Under the tank of a spraying drone hang a pump of 390 g and a flow meter of 28 g, and one part has to carry both. The tank offers four M4 inserts at x = ±48, y = -8 and 82 mm, in bosses that stand 2 mm proud of its floor. The pump's feet take M3 screws at x = ±31, y = 30 and 60, and the meter's at x = -86 and -54, y = 36. Both units have 3 mm thick feet and are screwed on from below. Hard landings double their weight. Leaks and spray wet everything here. 300 a year.

The load is small, about 8 N for the pump in a hard landing, and all the fixings lie in one plane. A flat plate is enough: 3 mm 6061-T6, laser-cut, tapped and anodised.

The pump and meter screws run into threads in the plate itself, so no nuts are needed in the 2 mm gap under the tank. Three millimetres gives an M3 thread six turns. A 6 mm screw passes the foot and ends flush with the plate's top, clear of the tank.

The main part is 112 x 106 mm, 8 mm beyond the insert centres. A tongue, 24 mm wide, reaches out to the meter, so the plate is not wide along its whole length. The middle carries nothing, and a 44 x 80 mm window there saves 28 g.

The model, in build123d:

```python
"""Pump bracket."""

from build123d import *

CUT = Mode.SUBTRACT
SIDES = (1, -1)
M4_CLEAR = 4.5
PUMP_PLATE_T, PUMP_INSERTS = 3, [(side * 48, y) for side in SIDES for y in (-8, 82)]
PUMP_Y = 8
PUMP_FEET = [(side * 31, y) for side in SIDES for y in (22, 52)]
METER_AT = (-70, 36)
METER_FEET = [(side * 16, 0) for side in SIDES]
PUMP_SCREWS = [(x, PUMP_Y + y) for x, y in PUMP_FEET] + [(METER_AT[0] + x, METER_AT[1] + y) for x, y in METER_FEET]

with BuildPart() as bracket:
    with BuildSketch() as plan:
        Polygon((56, -16), (56, 90), (-56, 90), (-56, 48), (-93, 48), (-93, 24), (-56, 24), (-56, -16), align=None)
        fillet(plan.vertices(), 6)
        with Locations((0, 37)):
            RectangleRounded(44, 80, 10, mode=CUT)
        with Locations(*PUMP_INSERTS):
            Circle(M4_CLEAR / 2, mode=CUT)
        with Locations(*PUMP_SCREWS):
            Circle(1.5, mode=CUT)
    extrude(amount=PUMP_PLATE_T)

result = bracket.part
```
